Two lithium packs ride side by side in the nose of a drone, and they need a tray. Each pack is 196 x 76 x 64 mm and weighs 2 kg. We build 100 aircraft a year.

Datum: x forward from the rear pair of mounting points, y from the centreline. The tray rests on ledges with M3 threads at x 0 and 198, y ±70. The packs' centres are at y ±40 and they occupy x 49 to 245, on 4 mm foam, with another 4 mm of foam ahead of them. They are lowered in behind their place and pushed forward, so nothing may stand up at the rear. Two 20 mm straps go round both packs at x 72 and 172.

A rangefinder hangs below on M3 screws at x 98 and 146 on the centreline. At the front the body is 190 mm wide inside. Design for 3 g in any direction.

The packs come in from behind, so I want a channel that is open at the rear and closed by a stop in front. Three bends in one 2 mm sheet of 5052 give that: two sides 16 mm high and an end stop 34 mm high and 156 mm wide. 5052 bends without cracking at the 2 mm inside radius.

At 3 g both packs push on the stop with 118 N. That acts about 18 mm above the floor, so the bend takes 2.1 N m on 156 × 2² / 6 = 104 mm³, or 20 MPa. The stop needs no gusset.

To the rear the tray is open, and with the two straps alone it would miss the 3 g there: only their grip would hold the packs. With a friction of 0.3 on the foam that takes 118 / 0.3 = 393 N of pressure, or 98 N in each of the four strap legs, and straps drawn by hand can't be trusted to keep that. So a third 20 mm strap, 800 mm long, goes flat round both packs and the front of the stop, 10 to 30 mm above the floor, before the other two are closed. Round a stop only 120 mm wide it would come in 18 mm on each side within 6 mm of length, so that only a third of its tension pulls the packs forward, and it would need 187 N. So the stop is as wide as both packs, 156 mm, which still clears the bends of the sides. Then the strap runs straight, carries the 118 N as 59 N on each side, and bends the stop with 118 × 20 / 104 = 23 MPa.

The tray is 178 mm wide and clears the 190 mm body. The sides end short of the stop, so the corners stay open and the bends don't meet. Strap slots of 22 x 3 mm lie just outside the packs, so the straps pull straight down. Eight 34 mm holes in the floor take out weight.

The part in CadQuery (millimetres):

```python
"""Battery tray. x is the aircraft's: the rear pair of mounting holes, the brief's x 0, is at 543. z runs up from the underside."""

import cadquery as cq

STRAP = (20, 1.2)
PACK, PACK_X, PACK_Y, PACK_PAD = (196, 76, 64), 690, 40, 4  # in the nose, where they balance engine and tail
PACK_STRAP_X = (615, 715)
TRAY_START = 536
TRAY_T = 2
TRAY_LIP = 16
TRAY_HALF = 89
TRAY_STOP = (78, 34)  # half width, that of both packs, so that the strap round them runs straight; height
TRAY_SCREWS = ((543, 70), (741, 70))  # x, y
CASES = {"radio": ((70, 38, 20), (376, 88)), "computer": ((66, 56, 24), (368, 36)), "airspeed": ((26, 20, 12), (385, -92)), "rangefinder": ((40, 30, 30), (665, 0))}
CASE_EAR = (8, 2.5)


def ear_screws(name):
    size, (x, y) = CASES[name]
    return [(x + s * (size[0] + CASE_EAR[0]) / 2, y) for s in (-1, 1)]


TRAY_SCREW_PLACES = [(x, s * y) for x, y in TRAY_SCREWS for s in (-1, 1)]
TRAY_END = PACK_X + PACK[0] / 2 + PACK_PAD + TRAY_T  # the end stop's outer face
TRAY_SIDE_END = TRAY_END - 4 * TRAY_T


def battery_tray_holes():
    return (
        cq.Workplane("XY")
        .pushPoints(TRAY_SCREW_PLACES + ear_screws("rangefinder"))
        .circle(1.7)
        .pushPoints([(x, s * (PACK_Y + PACK[1] / 2 + 1.5)) for x in PACK_STRAP_X for s in (-1, 1)])
        .rect(STRAP[0] + 2, 3)
        .center(645, 0)
        .rarray(50, 2 * PACK_Y, 4, 2)
        .circle(17)
        .extrude(TRAY_T)
    )


def make_battery_tray():
    """A channel from the rear ledges to the front ones. The packs slide in from behind, up to its end stop."""
    length = TRAY_SIDE_END - TRAY_START
    channel_inside = (
        cq.Workplane("XY", origin=(TRAY_START, 0, TRAY_T))
        .box(length, 2 * (TRAY_HALF - TRAY_T), TRAY_LIP - TRAY_T, centered=(False, True, False))
        .edges("|X and <Z")
        .fillet(TRAY_T)
    )
    channel = (
        cq.Workplane("XY", origin=(TRAY_START, 0, 0))
        .box(length, 2 * TRAY_HALF, TRAY_LIP, centered=(False, True, False))
        .edges("|X and <Z")
        .fillet(2 * TRAY_T)
        .cut(channel_inside)
    )

    half_width, height = TRAY_STOP
    stop_inside = (
        cq.Workplane("XY", origin=(TRAY_END - 10, 0, TRAY_T))
        .box(10 - TRAY_T, 2 * half_width, height - TRAY_T, centered=(False, True, False))
        .edges("|Y and >X and <Z")
        .fillet(TRAY_T)
    )
    stop = (
        cq.Workplane("XY", origin=(TRAY_END - 10, 0, 0))
        .box(10, 2 * half_width, height, centered=(False, True, False))
        .edges("|Y and >X and <Z")
        .fillet(2 * TRAY_T)
        .cut(stop_inside)
    )
    return channel.union(stop).cut(battery_tray_holes())


result = make_battery_tray()
```
